Each suction cup of our glass lifter sits in a small bracket that slides along a 45 mm square arm. This note is for one side wall of that bracket, the one the hand pump sticks out through. Use y along the arm and z towards the glass, both from the cup's centre on the arm's axis.

The wall stands beside the arm, its inner face 23.5 mm from the axis. Two end plates join it to the opposite wall, with inner faces at y ±43. The pump block lies against it and is held by two M8 bolts at y ±30, z 51. The pump's 25 mm barrel passes through at y 0, z 51. Block and barrel come as one unit and must go in from the glass side. The cup's back begins at z 85.

A cup carries about 820 N. 300 a year.

The barrel is already fixed in its block, so a round hole could not be threaded over it from the glass side. I cut a slot open at the front instead, 28 mm wide with a rounded end at z 37. That leaves 1.5 mm each side of the barrel.

The wall is 86 mm wide, to fit between the end plates, and runs from z -30 to z 68. The rear edge lies 7.5 mm past the arm, so the wall joins the end plates over the arm's full height. The front edge stays 17 mm short of the cup's back.

Two 9 mm holes take the bolts, with 11.5 mm of metal towards the slot and 8.5 mm at the outer edge. The load of 820 N over two bolts is small, so 4 mm S235 is chosen for stiffness and easy welding.

It is a flat laser-cut plate, powder coated with the bracket.

The model, in CadQuery:

```python
"""Pump side, drawn flat: x here is the brief's y, along the arm, and y here is its z, towards the glass, both from the same centre. z here is the thickness, from the outer face at 0 to the inner face at 4."""

import cadquery as cq

CLEAR = {5: 5.5, 6: 6.6, 8: 9, 10: 11, 12: 13, 16: 16.5}
PUMP_Z = 51
BRACKET_HALF = 43
BRACKET_SIDE_T = 4
BRACKET_Z = (-42, 68)
CUP_BOLT_Y = 30
PUMP_SIDE = [(-BRACKET_HALF, -30), (BRACKET_HALF, -30), (BRACKET_HALF, BRACKET_Z[1]), (14, BRACKET_Z[1]), (14, PUMP_Z - 14), (-14, PUMP_Z - 14), (-14, BRACKET_Z[1]), (-BRACKET_HALF, BRACKET_Z[1])]

plate = cq.Workplane("XY").polyline(PUMP_SIDE).close().extrude(BRACKET_SIDE_T)

# Round the two inner corners of the pump's notch
plate = (
    plate.edges("|Z")
    .edges(cq.selectors.BoxSelector((-15, PUMP_Z - 15, -1), (15, PUMP_Z - 13, BRACKET_SIDE_T + 1)))
    .fillet(13.5)
)

# Round holes through the plate
plate = (
    plate.faces(">Z")
    .workplane(origin=(0, 0, 0))
    .pushPoints([(s * CUP_BOLT_Y, PUMP_Z) for s in (-1, 1)])
    .hole(CLEAR[8])
)

result = plate
```
